- This gear sits on a worm gear motor and swings a toothed sector, which raises a camera head.
- Datum: the sector's face on the motor side, z away from the motor.
- Sector: module 1, 20°, 60 teeth, profile shift −0.3, z = 0 to 8. Centre distance 37.5 mm.
- Motor shaft: 8 mm with a flat, 7 over the flat, ending at z = 12.5.
- The gear goes in with the motor through an 18 mm bore in the mounting plate, which ends at z = −0.5.
- A fixed sintered bush, bore 12.03, stands at z = 8.5 to 12.5 and is to support the outer end.
- Torque: 4.75 N m at rated load, 10 N m when the motor's clutch slips. Slow, both ways.
- Greased and dry; 120 a year.

The centre distance leaves room for 15 teeth. Unshifted, 15 teeth at 20° would be undercut, so I shift the profile by +0.3, which also matches the sector's −0.3. The tip is then 17.6 mm across and passes the 18 mm bore.

With the clutch slipping, the teeth carry 10/0.0075 = 1.33 kN. I estimate the flank pressure at 1,100 MPa at rated load and 1,600 at the clutch, which calls for a hardened case. So the piece is turned and hobbed from 16MnCr5, then case-hardened.

An 11.97 mm journal, ground after hardening, runs on to z = 12.5 in the bush and takes much of the tooth force off the motor's shaft. It is smaller than the 13.1 mm root circle, so the hob runs out freely over it.

A broached D bore takes the drive on its flat and leaves 2.5 mm under the teeth.

The part in CadQuery (millimetres):

```python
"""Lift pinion. Case-hardened; its ground journal runs in the fixed bush, which takes much of the tooth force off the motor."""

import cadquery as cq
from math import acos, cos, degrees, pi, radians, sin, sqrt, tan


def polar(radius, angle):
    return radius * cos(radians(angle)), radius * sin(radians(angle))


LEAD = 0.5  # lead-in of seats and shaft ends
SLIP = 0.03
PINION_PLAY = 0.05  # over, in the D bore of a pinion: the flat drives, retaining compound keeps it on
BACKLASH = 0.08
MOTOR_SHAFT = 8
MOTOR_FLAT = 7
LIFT_MODULE = 1
LIFT_PINION = 15
LIFT_SHIFT = 0.3
SECTOR_W = 8
PINION_BUSH = (12, 14, 4)
GEAR_SIDE = 0.5


def d_shape(d, flat):
    x = flat - d / 2
    y = sqrt((d / 2) ** 2 - x**2)
    return cq.Workplane("XY").moveTo(x, y).threePointArc((-d / 2, 0), (x, -y)).close()


def flank(module, teeth, backlash, shift=0.0):
    """One side of a 20 degree involute tooth as (radius, half angle), from root to tip."""
    pitch, slant = module * teeth / 2, radians(20)
    base, root, tip = pitch * cos(slant), pitch - (1.25 - shift) * module, pitch + (1 + shift) * module
    half = (module * (pi / 2 + 2 * shift * tan(slant)) - backlash) / (2 * pitch) + tan(slant) - slant
    start = max(base, root + 0.3 * module)
    points = [(r, degrees(half - tan(acos(base / r)) + acos(base / r))) for r in (start, (start + tip) / 2, tip)]
    return [(root, points[0][1] + degrees(0.2 * module / root)), *points]


def gear(module, teeth, backlash, shift=0.0):
    """A spur gear's outline, with a tooth on +x."""
    side = flank(module, teeth, backlash, shift)
    root, root_angle = side[0]
    outline = cq.Workplane("XY").moveTo(*polar(root, -root_angle))
    for k in range(teeth):
        a = 360 * k / teeth
        rise, fall = [polar(r, a - h) for r, h in side], [polar(r, a + h) for r, h in side[::-1]]
        outline = (
            outline.lineTo(*rise[1])
            .threePointArc(rise[2], rise[3])
            .threePointArc(polar(side[-1][0], a), fall[0])
            .threePointArc(fall[1], fall[2])
            .lineTo(*fall[3])
            .threePointArc(polar(root, a + 180 / teeth), polar(root, a + 360 / teeth - root_angle))
        )
    return outline.close()


PINION_L = SECTOR_W + GEAR_SIDE + PINION_BUSH[2]

pinion_journal = (
    cq.Workplane("XY", origin=(0, 0, SECTOR_W))
    .circle((PINION_BUSH[0] - SLIP) / 2)
    .extrude(PINION_L - SECTOR_W)
    .faces(">Z")
    .edges()
    .chamfer(LEAD)
)

pinion = (
    gear(LIFT_MODULE, LIFT_PINION, BACKLASH, LIFT_SHIFT)
    .extrude(SECTOR_W)
    .union(pinion_journal)
    .cut(d_shape(MOTOR_SHAFT + PINION_PLAY, MOTOR_FLAT + PINION_PLAY).extrude(PINION_L))
)

result = pinion
```
